- Presses a small acetal pad down on a guide shaft, so that the slide of a roughness tester can't rock on its other shaft.
- Wanted: 2.5 to 3 N at the pad. Less may let the slide rock; more adds friction to a drive that needs only about 3 N.
- Distances in mm, sideways from the drive's middle plane (y) and up from the slide's flat arm.
- Arm: M1.6 threads in line at y -3 and 0.6. A clamp over the spring ends at y 2.5, and from there the arm steps down 0.5.
- Pad: axis at y 7.4, 4 in diameter, its upper face level with the arm when it rests on the shaft. It has a 1.55 stud on top.
- A case wall stands at y 10.
- The pad slides 21.7 along the shaft in each full stroke and hardly moves up or down.
- Output: 1,500 testers a year, one in each.

Arm and pad are level, so a flat strip spans them and a small set angle supplies the force.

The strip is hard 301, 0.2 mm thick and 4 mm wide, as wide as the pad. From the clamp's edge to the pad it is free over 4.9 mm. Its rate there is 3 × 190,000 × 0.00267/4.9³ = 13 N/mm. A set of 2.5° puts the free end 0.21 mm lower, which gives 2.7 N. The stress is 2.7 × 4.9/0.0267 = about 500 MPa, which hard strip stands.

The force follows the angle closely: half a degree changes it by a fifth. So the spring is pierced and blanked in a die, and set in tooling that repeats the angle. It bends across the rolling direction, where hard strip is least likely to crack.

Two 1.8 mm holes clear the screws. The pad's stud goes through a 1.6 mm hole. The end lies 2 mm past the pad's axis and stays 0.6 mm off the case.

The model, in FreeCAD:

```python
"""Pad spring. Its origin lies on the drive's middle plane."""

import FreeCAD as App
import Part
from FreeCAD import Vector

SHAFT_Y = 7.4
OVER_SCREWS = [(6, -3), (6, 0.6)]  # screws of the pad spring
PAD_D = 4
PAD_HOLE = 1.6
PAD_SPRING_W = 4
PAD_SPRING_T = 0.2
CLAMP_EDGE = 1.9
BLANK_R = 0.5
FINE_CLEAR = 1.8

heel = OVER_SCREWS[0][1] - CLAMP_EDGE
spring = Part.makeBox(PAD_SPRING_W, SHAFT_Y + PAD_D / 2 - heel, PAD_SPRING_T, Vector(-PAD_SPRING_W / 2, heel, 0))
corners = [e for e in spring.Edges if e.BoundBox.ZLength > PAD_SPRING_T / 2]
spring = spring.makeFillet(BLANK_R, corners)

holes = [Part.makeCylinder(FINE_CLEAR / 2, PAD_SPRING_T + 2, Vector(0, y, -1)) for _, y in OVER_SCREWS]
holes.append(Part.makeCylinder(PAD_HOLE / 2, PAD_SPRING_T + 2, Vector(0, SHAFT_Y, -1)))
spring = spring.cut(holes)

result = spring
Part.show(result)
```
